- 450 a year; three stand on each machine.
- Job: holds the lower edge of a removable plastic hood at the rear of a machine.
- Below: a flat steel deck, 3 thick, to which it is welded.
- Hood: half-round, inside radius 396, 4 thick, with 8 mm holes 42 above the deck. It is taken off to reach filters.
- Screw: M6 x 12 button head with a 1.6 mm washer, put in from outside. With the hood on, nobody can reach behind it.
- Load: the hood weighs about 6 kg and hangs on five screws; someone may tug at it with 100 N near one of them.
- Dry indoor air with some paper dust.

Nobody can hold a nut behind the hood, so the thread is in the tab. The screw has 6.4 mm left after washer and hood; a 6 mm plate uses it fully and gives one diameter of thread.

The tab is flat S235, 20 x 55 mm, laser-cut, then drilled and tapped M6. The hole is 42 mm above the welded end, with 10 mm of plate over it. A tug of 100 N at that height is 4.2 N m; over 20 x 6² / 6 = 120 mm³ it gives 35 MPa at the weld.

The width suits the round hood. A flat face 20 mm wide departs from a 396 mm radius by only 0.13 mm at its edges, so the hood is drawn against it without a visible dent, and the tab needs no bending.

The model, in FreeCAD:

```python
"""Hood tab, drawn lying flat about its middle: y points up, the deck is at y = -27.5, and the hood lies against the face at z = 6."""

import FreeCAD as App
import Part
from FreeCAD import Vector

M6_TAB_T = 6
TAB_L = 55
TAB_HOLE = 42
HOOD_TAB_W = 20
M6 = 6

tab = Part.makeBox(HOOD_TAB_W, TAB_L, M6_TAB_T, Vector(-HOOD_TAB_W / 2, -TAB_L / 2, 0))
hole = Part.makeCylinder(M6 / 2, M6_TAB_T + 2, Vector(0, TAB_HOLE - TAB_L / 2, -1))

result = tab.cut(hole)
Part.show(result)
```
